Carries the controls in a vehicle's tower and lifts out upward as a unit. Datum: centre line x, nose face y, floor z, in mm.
- Frame posts: 40 wide at x ±245, front faces at y 21.5. Top tubes have M5 threads at (±245, 85), seats at z 607.
- Two shoes at x ±245, z 150 to 180, leave a slot from y 19 to 21.5.
- Rear side: drives at x ±140, z 395 (M4, 80 x 142 and 60 x 122 apart); a rail at z 555 (M4 at x 0 and ±160); a light board at z 474 (M3, 100 x 40).
- Front side: a 78 square speaker at z 404 (cut-out 73; M3, 63 square); LED boards, 50 high, at z 246, across the front and 98 round each 45° nose corner. The corners start at x ±282 on the nose face. Each LED board has two M3 holes, 6.5 above its middle: 257.6 apart about x ±137.5 on the front, and 73.6 apart about a point 52.5 along each corner from its start.
- One bundle of light leads crosses through.
- Load: about 3.5 kg, jolts. 100 a year.

One sheet holds everything, so the controls can be wired on a bench and lowered in. It is 2 mm galvanised steel, laser cut and bent; inside the tower it needs no paint.

- Two ears fold back over the top tubes and take one M5 screw each. The 6.6 mm holes allow for a welded frame.
- Two legs, 40 mm wide, reach down to z 155 and slip behind the shoes. Sheet of 2 mm in a 2.5 mm slot can't rattle far, and there are no screws at the bottom to reach.
- The sheet is 530 mm wide, as wide as the frame. Only a band 52 mm high continues as wings, bent 45° to carry the corner LED boards.
- Holes for self-clinching nuts and stand-offs take all the gear, so every screw goes in from its own side.
- A 20 mm hole at z 292 takes a grommet for the light leads.

CAD program (OpenSCAD, mm):

```openscad
// Electrical plate.

$fn = 96;
eps = 0.01;

HALF = 360;
CHAMFER = 78;
SKIN = 1.5;
GRILLE_Z = 404;
STRIP_Z = 246;
GROMMET_HOLE = 20;
TUBE = 40;
RAIL_X = 245;
NOSE_T = 20;
POST_TOP = 606;
RIVET_HEAD = 1;
PANEL_T = 2;
PANEL_GAP = 0.5;
WING = 100;
WING_H = 52;
LOOM_Z = 292;
EAR_END = 100;
EAR_SCREW_Y = 85;
LEG_Z = 155;
// LEDs in three rows; each board's screws sit midway between LEDs
LED_PITCH = 9.2;
LED_ROW = 13;
LONG_COLUMNS = 30;
SHORT_COLUMNS = 10;
BOARD_EDGE = 5;
LONG_BOARD_X = 137.5;
WING_BOARD_X = 52.5;
LIGHT_BOARD = [110, 50];
LIGHT_BOARD_Z = 474;
SPEAKER_CUT = 73;
SPEAKER_PITCH = 63;
DRIVE_X = 140;
DRIVE_Z = 395;
TRACTION_DRIVE = [100, 130];
STEERING_DRIVE = [80, 110];
DIN_Z = 555;
DIN_SCREW_X = [-160, 0, 160];
ROOT2 = sqrt(2);
NOSE = HALF - CHAMFER;  // half width of the flat front
SIDES = [-1, 1];
FRAME_HALF = RAIL_X + TUBE / 2;
FRAME_FRONT = SKIN + NOSE_T;
CLEAR_M6 = 6.6;
CLINCH_M3 = 4.2;  // holes for self-clinching nuts
CLINCH_M4 = 5.4;
STANDOFF_HOLE = 4.2;

PANEL_BACK = FRAME_FRONT - PANEL_GAP;
PANEL_FRONT = PANEL_BACK - PANEL_T;
PANEL_Z = STRIP_Z - WING_H / 2;
EAR_Z = POST_TOP + RIVET_HEAD;
knee = EAR_Z - PANEL_T;

function corners(w, h, x = 0, y = 0) =
    [for (i = SIDES, j = SIDES) [x + i * w / 2, y + j * h / 2]];

function pair(pitch, x = 0, y = 0) =
    [for (s = SIDES) [x + s * pitch / 2, y]];

function arc(centre, r, from, to, steps = 24) =
    [for (i = [0 : steps])
        let (a = from + (to - from) * i / steps)
        centre + r * [cos(a), sin(a)]];

// End of a wing, measured along the nose chamfer from its front corner
function wing_end(inset) =
    [NOSE + (WING - inset) / ROOT2, (WING + inset) / ROOT2];

DRIVE_FEET = concat(
    corners(TRACTION_DRIVE.x - 20, TRACTION_DRIVE.y + 12, DRIVE_X, DRIVE_Z),
    corners(STEERING_DRIVE.x - 20, STEERING_DRIVE.y + 12, -DRIVE_X, DRIVE_Z));
GEAR_SCREWS = concat(DRIVE_FEET, [for (x = DIN_SCREW_X) [x, DIN_Z]]);
SPEAKER_SCREWS = corners(SPEAKER_PITCH, SPEAKER_PITCH, 0, GRILLE_Z);
LIGHT_BOARD_HOLES = corners(LIGHT_BOARD.x - 2 * BOARD_EDGE,
                            LIGHT_BOARD.y - 2 * BOARD_EDGE, 0, LIGHT_BOARD_Z);
LONG_BOARD_HOLES = [for (s = SIDES)
    each pair((LONG_COLUMNS - 2) * LED_PITCH, s * LONG_BOARD_X, STRIP_Z + LED_ROW / 2)];
SHORT_BOARD_HOLES = pair((SHORT_COLUMNS - 2) * LED_PITCH, WING_BOARD_X, STRIP_Z + LED_ROW / 2);

// Section of a flange that is bent up from a sheet ending at x = 0
module folded_edge(t, radius, height) {
    centre = [0, radius + t];
    polygon(concat(
        [[-t, 0]],
        arc(centre, radius + t, -90, 0),
        [[radius + t, height], [radius, height]],
        arc(centre, radius, 0, -90),
        [[-t, t]]));
}

// The right-hand wing, folded back along the nose chamfer
module wing() {
    bend_y = PANEL_BACK + PANEL_T;
    bend = [NOSE - bend_y * (ROOT2 - 1), bend_y];
    translate([0, 0, PANEL_Z])
        linear_extrude(WING_H)
            polygon(concat(
                [[RAIL_X, PANEL_FRONT]],
                arc(bend, bend_y - PANEL_FRONT, -90, -45),
                [wing_end(PANEL_FRONT), wing_end(PANEL_BACK)],
                arc(bend, bend_y - PANEL_BACK, -45, -90),
                [[RAIL_X, PANEL_BACK]]));
}

module leg_and_ear() {
    translate([RAIL_X - TUBE / 2, PANEL_FRONT, LEG_Z])
        cube([TUBE, PANEL_T, knee - LEG_Z]);
    translate([RAIL_X, PANEL_FRONT, knee])
        rotate([0, -90, 0])
            linear_extrude(TUBE, center = true)
                folded_edge(PANEL_T, PANEL_T, EAR_END - PANEL_FRONT);
}

// Holes through the sheet, at [x, z] places
module drill(places, d) {
    for (p = places)
        translate([p.x, PANEL_FRONT - eps, p.y])
            rotate([-90, 0, 0])
                cylinder(d = d, h = PANEL_T + 2 * eps);
}

difference() {
    union() {
        translate([-FRAME_HALF, PANEL_FRONT, PANEL_Z])
            cube([2 * FRAME_HALF, PANEL_T, knee - 4 * PANEL_T - PANEL_Z]);
        for (side = [0, 1])
            mirror([side, 0, 0]) {
                wing();
                leg_and_ear();
            }
    }

    for (side = [0, 1])
        mirror([side, 0, 0]) {
            translate([RAIL_X, EAR_SCREW_Y, EAR_Z - eps])
                cylinder(d = CLEAR_M6, h = PANEL_T + 2 * eps);
            translate([NOSE, 0, 0])
                rotate([0, 0, 45])
                    drill(SHORT_BOARD_HOLES, STANDOFF_HOLE);
        }

    drill(SPEAKER_SCREWS, CLINCH_M3);
    drill(GEAR_SCREWS, CLINCH_M4);
    drill([[0, GRILLE_Z]], SPEAKER_CUT);
    drill([[0, LOOM_Z]], GROMMET_HOLE);
    drill(LONG_BOARD_HOLES, STANDOFF_HOLE);
    drill(LIGHT_BOARD_HOLES, STANDOFF_HOLE);
}
```
